Outer half of a toy robot's backpack, with the carrying handle; 100,000 a year. x runs from the middle to the robot's left, y from the floor, z outward from the split with the inner half.

- Inner half: same outline, 83 mm wide at most, top at y 364. Its six bosses for 2.2 mm screws, with spigots 4 mm across that enter this half by 1.2 mm, are at (±22, 358.1), (±33.5, 330) and (±33.6, 273). Its inside floor is at z -3.5.
- Battery, 50.6 x 29 x 29: rests on that floor, centred on (-3, 282.5).
- Circuit board: underside at z 16.5, 2.2 mm screws at (20.5, 316.5) and (-19, 304). Under it, at x 12, hangs a charging jack for a 3.5 x 1.35 plug, 5 mm wide and 7 high. It opens upward at y 322.2, with its axis at z 12.5.
- Removable cover: M2 screws at (0, 244), seat z 5, and at (-28, 308) and (28, 275), seat z 22. They are reopened for years and stay in the cover, each with a 3.8 mm washer up to 3 mm below its seat. The cover's rim is notched round the charging jack and, at (±16, 254), slotted below two nozzles; this half closes what they leave open.
- An 8 x 10.5 plug passes at (-11, 313).
- A child's fingers must fit the handle, which takes a 70 N upward pull.

One ABS moulding, drawn straight along z, does all of it. The plate is a shell 5 mm deep with 1.5 mm walls. The grip opening is 63 mm wide at its foot and about 13 high. The bar above it is a channel that closes into a box with the inner half, and two of the six screws sit in the bar, so both halves share the pull.

The battery drops through an open bay, 51 x 29.4 mm, whose walls rise to z 12 and keep it from sliding. It needs no floor here, since the inner half has one.

Threads cut in plastic would wear out under the cover, so its three bosses take M2 brass inserts 4 mm long. These sit 3 mm below each seat, under a 4.2 mm recess that clears the washer. The boss at (28, 275) is tied to the bay by a short block.

Two posts carry the board, with tapered pilot holes. A 13 x 12 mm window passes the plug. A small wall fills the notch below the charging jack, and a rib up to z 13 stands behind the nozzles' slots.

The sloping hood above the cover has a dip for the charging plug at x 12, 10 mm wide and down to z 8. A usual plug's body, about 8 mm across, needs 4 mm below the jack's axis, and the dip leaves 4.5. A plain hood would reach z 9.8 and leave 2.7, so the body would stop 2 mm from the jack's mouth. The wall follows the dip inside and stays 1.5 mm thick.

The model, in CadQuery:

```python
"""Backpack frame. It is drawn with z outward and mirrored in z = 0 at the end, so in the result outward is -z."""

import math
import cadquery as cq

DRAFT = 1.5
PIN_DRAFT = 0.6  # bosses, ribs and cores
SPIGOT = 1.2  # a screw boss enters its mate so far
SEAT = 3.2  # from the seam to under a shell screw's head
SMALL = (2.2, 6.5, 4.2, 1.8, 1.8)


def tan(angle):
    return math.tan(math.radians(angle))


def flipped(points):
    return [(-p[0], *p[1:]) for p in points]


def both(points):
    """A symmetric outline from its right half."""
    return points + flipped([p for p in points[::-1] if p[0]])


def oblong(x0, x1, y0, y1, r=0):
    return [(x0, y0, r), (x1, y0, r), (x1, y1, r), (x0, y1, r)]


def contour(points, inset, level):
    """An outline of corners (x, y, radius), drawn in by inset and laid on level: a height, or a function of x and y."""
    spots = [cq.Vector(p[0], p[1], 0) for p in points]
    way = math.copysign(1, sum(a.cross(b).z for a, b in zip(spots, spots[1:] + spots[:1])))
    lift = lambda p: cq.Vector(p.x, p.y, level(p.x, p.y) if callable(level) else level)
    corners = []
    for k, point in enumerate(points):
        a = (spots[k] - spots[k - 1]).normalized()
        b = (spots[(k + 1) % len(spots)] - spots[k]).normalized()
        tip = spots[k] + cq.Vector(0, 0, way).cross(a + b) * (inset / (1 + a.dot(b)))
        if len(point) > 2 and point[2]:
            radius = max(point[2] - inset * math.copysign(1, way * a.cross(b).z), 0.3)
            half = math.acos(a.dot(b)) / 2
            leg = radius * math.tan(half)
            middle = tip + (b - a).normalized() * (radius / math.cos(half) - radius)
            corners.append([tip - a * leg, middle, tip + b * leg])
        else:
            corners.append([tip])
    edges = []
    for corner, after in zip(corners, corners[1:] + corners[:1]):
        if len(corner) > 1:
            edges.append(cq.Edge.makeThreePointArc(*map(lift, corner)))
        edges.append(cq.Edge.makeLine(lift(corner[-1]), lift(after[0])))
    return edges


def side(a, b):
    """The face between two edges, one above the other."""
    if a.geomType() == "LINE":
        a0, a1, b0, b1 = a.startPoint(), a.endPoint(), b.startPoint(), b.endPoint()
        if abs((a1 - a0).normalized().cross(b0 - a0).normalized().dot(b1 - a0)) < 1e-7:
            return cq.Face.makeFromWires(cq.Wire.makePolygon([a0, a1, b1, b0], close=True))
    return cq.Face.makeRuledSurface(a, b)


def pad(points, foot, top, bevel=0, wall=0, draft=DRAFT):
    """A drafted block on an outline, with a bevel round its top. With wall: the room inside it."""
    at = lambda level, drop: (lambda x, y: level(x, y) - drop) if callable(level) else level - drop
    high = max(abs((top(*p[:2]) if callable(top) else top) - foot) for p in points)
    lean = high * tan(draft)
    rings = [contour(points, wall, at(foot, wall > 0))]
    if bevel:
        rings.append(contour(points, wall + lean, at(top, bevel + wall * 0.4)))
    rings.append(contour(points, wall + lean + (max(bevel - wall * 0.6, 0.1) if bevel else 0), at(top, wall)))
    faces = [cq.Face.makeFromWires(cq.Wire.assembleEdges(ring)) for ring in (rings[0], rings[-1])]
    for low, up in zip(rings, rings[1:]):
        faces += [side(a, b) for a, b in zip(low, up)]
    return cq.Solid.makeSolid(cq.Shell.makeShell(faces)).fix()


def rib(points, top, foot=-2):
    """A rib or block that hangs from the inside of a shell down to foot, and thickens toward the wall."""
    return pad(points, foot, top, draft=-PIN_DRAFT)


def post(at, d, z0, z1, draft=PIN_DRAFT):
    """A cone that is d across at z0 and widens toward z1; it narrows if draft is negative."""
    plane = cq.Plane(origin=(*at, z0), xDir=(0.8, 0.6, 0), normal=(0, 0, z1 - z0))
    height = abs(z1 - z0)
    if draft:
        body = cq.Solid.makeCone(d / 2, d / 2 + height * tan(draft), height)
    else:
        body = cq.Solid.makeCylinder(d / 2, height)
    return body.moved(plane.location)


def turned(profile, at):
    """A round body from (radius, height) points about an upright axis."""
    points = [(0, profile[0][1]), *profile, (0, profile[-1][1])]
    return cq.Workplane("XZ", origin=(*at, 0)).polyline(points).close().revolve(360, (0, 0), (0, 1)).val()


def group(*bodies):
    return cq.Workplane("XY").add(list(bodies))


PACK_LEAD = (-11, 313)
LEAD_WINDOW = oblong(PACK_LEAD[0] - 6.5, PACK_LEAD[0] + 6.5, PACK_LEAD[1] - 6, PACK_LEAD[1] + 6, 1.5)  # it passes the supply lead's plug, 8 x 10.5
PACK_T = 5
PACK = both([(17.5, 238), (17.5, 248), (34, 250, 5), (41.5, 296, 40), (39.5, 330, 60), (33, 361.5, 15), (0, 364.7, 150)])
GRIP = both([(31.5, 342.5, 1), (28, 354, 8), (0, 356.1, 120)])
FRAME_SCREWS = [(s * x, y) for x, y in ((22, 358.1), (33.5, 330), (33.6, 273)) for s in (-1, 1)]
BATTERY_L = 50.6
BATTERY_T = 29
BATTERY_AT = (-3, 282.5)
SWITCH_BOARD = 16.5
SWITCH_POSTS = [(20.5, 316.5), (-19, 304)]
JACK_X, JACK_MOUTH, JACK = 12, 322.2, (5, 11.5, 7)  # the charging jack hangs under the switch board and opens upward
TANK_SCREWS = [((0, 244), PACK_T), ((-28, 308), 22), ((28, 275), 22)]  # each with the top of its boss
INSERT_D = 3
INSERT_L = 4
KEEPER_D = 3.8
KEEPER_ROOM = 3
TANK_STEP = oblong(-27.5, 27.5, 254, 270, 2)
HOOD = both([(29.5, 324), (26, 340)])
HOOD_DIP = oblong(JACK_X - 5, JACK_X + 5, 323, 334)  # it passes the charging plug's body, 8 across
DIP_FLOOR = 8


def hood(x, y):
    return 10 - (y - 324) * 0.25


x, y = BATTERY_AT
bay = oblong(x - BATTERY_L / 2 - 0.2, x + BATTERY_L / 2 + 0.2, y - BATTERY_T / 2 - 0.2, y + BATTERY_T / 2 + 0.2, 0.5)
bay_wall = cq.Workplane(obj=pad(bay, PACK_T - 1, 12, wall=-1.7, draft=0.6)).intersect(
    cq.Workplane("XY").center(x, y).rect(100, 100).extrude(12)
)

skin = (
    cq.Workplane(obj=pad(PACK, 0, PACK_T, 1))
    .cut(group(pad(GRIP, -1, 8, draft=-4)))
    .union(
        group(
            *bay_wall.solids().vals(),
            pad(HOOD, 3, hood, 0.6),
            pad(oblong(-22, 22, TANK_STEP[0][1] + 2.3, TANK_STEP[0][1] + 3.6), PACK_T - 1, 13, draft=0.6),
            pad(
                oblong(JACK_X - JACK[0] / 2, JACK_X + JACK[0] / 2, JACK_MOUTH - 1.3, JACK_MOUTH),
                PACK_T - 1,
                SWITCH_BOARD - JACK[2] - 0.2,
                draft=0.6,
            ),  # it closes the notch under the jack
        )
    )
    .union(group(pad(oblong(23.5, 26.5, 272.6, 277.4), PACK_T - 1, 11.5, draft=0.6)))  # it ties a boss to the bay
    .union(
        group(
            *(post(at, 5, PACK_T - 1, SWITCH_BOARD, -1) for at in SWITCH_POSTS),
            *(post(at, 6.6, PACK_T - 1, top, -0.6) for at, top in TANK_SCREWS[1:]),
            post(TANK_SCREWS[0][0], 6, PACK_T - KEEPER_ROOM - INSERT_L, 1, 0),
        )
    )
    .cut(
        group(
            pad(bay, -1, 20, draft=-0.6),
            pad(HOOD_DIP, DIP_FLOOR, 12, draft=-DRAFT),
            *(post(at, SMALL[2] + 0.4, SEAT, 12) for at in FRAME_SCREWS),
            *(post(at, SMALL[4], SWITCH_BOARD + 1, PACK_T, -0.5) for at in SWITCH_POSTS),
        )
    )
    .cut(
        group(
            *(
                turned(
                    [
                        (INSERT_D / 2, top - KEEPER_ROOM - INSERT_L - 1.5),
                        (INSERT_D / 2, top - KEEPER_ROOM),
                        (KEEPER_D / 2 + 0.15, top - KEEPER_ROOM),
                        (KEEPER_D / 2 + 0.2, top + 0.1),
                    ],
                    at,
                )
                for at, top in TANK_SCREWS
            )
        )
    )
)

wide, clear = SMALL[0] - 0.08, SMALL[0] / 2 + 0.1
socket = [(wide + 0.3, -1), (wide + 0.3, 0), (wide, 0.3), (wide, SPIGOT), (clear, SPIGOT), (clear, SEAT + 0.5)]

room = (
    cq.Workplane(obj=pad(PACK, 0, PACK_T, 1, 1.5))
    .cut(group(pad(GRIP, -1, 9, wall=-1.4, draft=-4)))
    .union(
        group(
            pad(HOOD, 3, hood, 0.6, 1.5),
            *(post(at, 3.2, 3, top - KEEPER_ROOM - INSERT_L - 2.7, -1) for at, top in TANK_SCREWS[1:]),
        )
    )
    .cut(
        group(
            pad(bay, -2, 9, wall=-1.5, draft=-0.6),
            pad(HOOD_DIP, DIP_FLOOR - 1.5, 12, wall=-1.5, draft=-DRAFT),
            post(TANK_SCREWS[0][0], 6.8, -3, 8),
            *(post(at, SMALL[2] + 2.7, -2, 8) for at in FRAME_SCREWS),
            rib(oblong(-31.5, -29, 270.7, 275.3), 8),
        )
    )
    .union(group(*(turned(socket, at) for at in FRAME_SCREWS)))
    .union(group(pad(LEAD_WINDOW, 1, 8, draft=1)))
)

result = skin.cut(room).mirror("XY")
```
